An 80 mm fan's warm air, about 10 L/s, has to reach all the outlet slots in an instrument's rear wall without leaking into the cabinet. Measured from the middle of the rear wall's foot (x across, y forward, z up), the slots span x ±113 and z 80 to 154 in a wall whose inner face lies at y = 1.5. The fan's face lies at y = 110, centred on x 88, z 123, with a 76 mm bore and M4 screws on a 71.5 mm square; the fan and the duct before it hang on this part. Four posts with M4 studs end at z = 76.5, at (x, y) = (−95, 25), (−95, 92), (56, 25) and (97, 92). A socket limits x to 136, the cover limits z to 192, and 200 are needed a year.

An open box does it, once its gaps are sealed: the fan's air enters through the base and spreads behind the whole slot field. Galvanised steel of 1.52 mm needs no paint and carries the fan. It is cut by laser and bent four times, the long bends first.

The box is 252 mm wide and 113 mm high. It runs from x = −117 to 135, so it covers every slot and stops just before the socket.

Its flanges are 108 mm deep and end 0.5 mm from the wall, near enough to keep most of the air in while bending scatter can't make them foul. Top and bottom flanges lap the edges of the side ones, with a 0.5 mm seam, so no corner needs welding.

As drawn, the box misses the need for no leaks. The gap at the wall is 730 × 0.5 = 365 mm² and the four seams are about 4 × 105 × 0.5 = 210 mm², against about 3400 mm² for the 32 slots of 36 × 3 mm. So about a seventh of the air escapes into the cabinet. Aluminium tape must close the seams, and a soft foam strip, 5 mm wide and 1 mm thick, must be stuck to the wall where the flanges end.

The base has the fan's 76 mm opening. Holes of 5.4 mm there and in the bottom flange take pressed-in M4 nuts, since the fan's screws and the posts' studs enter from outside.

The part in FreeCAD (millimetres):

```python
"""Plenum. Leads the fan's air to all the rear slots"""

import FreeCAD as App
import Part
from FreeCAD import Vector

T, R = 1.52, 1.5                                    # sheet, inside radius of all bends
BEND, SEAM = R + T, 0.5                             # seams leave room for the brake's scatter
CLINCH = {3: (4.2, 6.3, 1.5), 4: (5.4, 7.9, 2), 6: (8.7, 11.1, 4)}      # shank, body, height
FAN_BORE = 76
FAN_AT = (88, 123)
FAN_Y = 110
FAN_SCREWS = [(x, y) for x in (-35.75, 35.75) for y in (-35.75, 35.75)]
POSTS, POST_H = [(-95, 25), (-95, 92), (56, 25), (97, 92)], 75
PLENUM_X, PLENUM_W, PLENUM_H = 9, 252, 113


def about(centre, points):
    return [(centre[0] + x, centre[1] + y) for x, y in points]


def rounded(span, base, depth, z, radius):
    """Block that stands on z, with its two lower edges along y rounded."""
    block = Part.makeBox(span, base, depth, Vector(-span / 2, -base / 2, z))
    edges = [
        e for e in block.Edges
        if abs(e.CenterOfMass.z - z) < 1e-6 and abs(abs(e.CenterOfMass.x) - span / 2) < 1e-6
    ]
    return block.makeFillet(radius, edges)


def strip(span, base, flange, depth):
    """Sheet bent up at both ends of its span, with flanges that may be wider than the base."""
    outer = rounded(span, base, depth, 0, BEND)
    inner = rounded(span - 2 * T, base, depth - T, T, R)
    flanges = [
        Part.makeBox(T, flange, depth - BEND, Vector(x, -flange / 2, BEND))
        for x in (-span / 2, span / 2 - T)
    ]
    return outer.cut(inner).multiFuse(flanges).removeSplitter()


def box(width, height, depth):
    """Sheet with its base on z = 0 and four flanges, two of which lap the edges of the others."""
    ends = strip(width, height - 2 * BEND, height - 2 * (T + SEAM), depth)
    sides = strip(height, width - 2 * BEND, width, depth).rotated(Vector(), Vector(0, 0, 1), 90)
    return ends.fuse(sides).removeSplitter()


def holes(plane, points, d):
    """Tools for plain holes through the sheet that lies on the plane."""
    tools = Part.makeCompound([Part.makeCylinder(d / 2, T, Vector(x, y, 0)) for x, y in points])
    tools.Placement = plane
    return tools


floor = T + POST_H
back = App.Placement(Vector(0, FAN_Y, 0), App.Rotation(Vector(1, 0, 0), 90))
bottom = App.Placement(Vector(0, 0, floor), App.Rotation())
plenum = (
    box(PLENUM_W, PLENUM_H, FAN_Y - T - SEAM)
    .rotated(Vector(), Vector(1, 0, 0), 90)
    .translated(Vector(PLENUM_X, FAN_Y, floor + PLENUM_H / 2))
    .cut(holes(back, [FAN_AT], FAN_BORE))
    .cut(holes(back, about(FAN_AT, FAN_SCREWS), CLINCH[4][0]))
    .cut(holes(bottom, POSTS, CLINCH[4][0]))
)

result = plenum
Part.show(result)
```
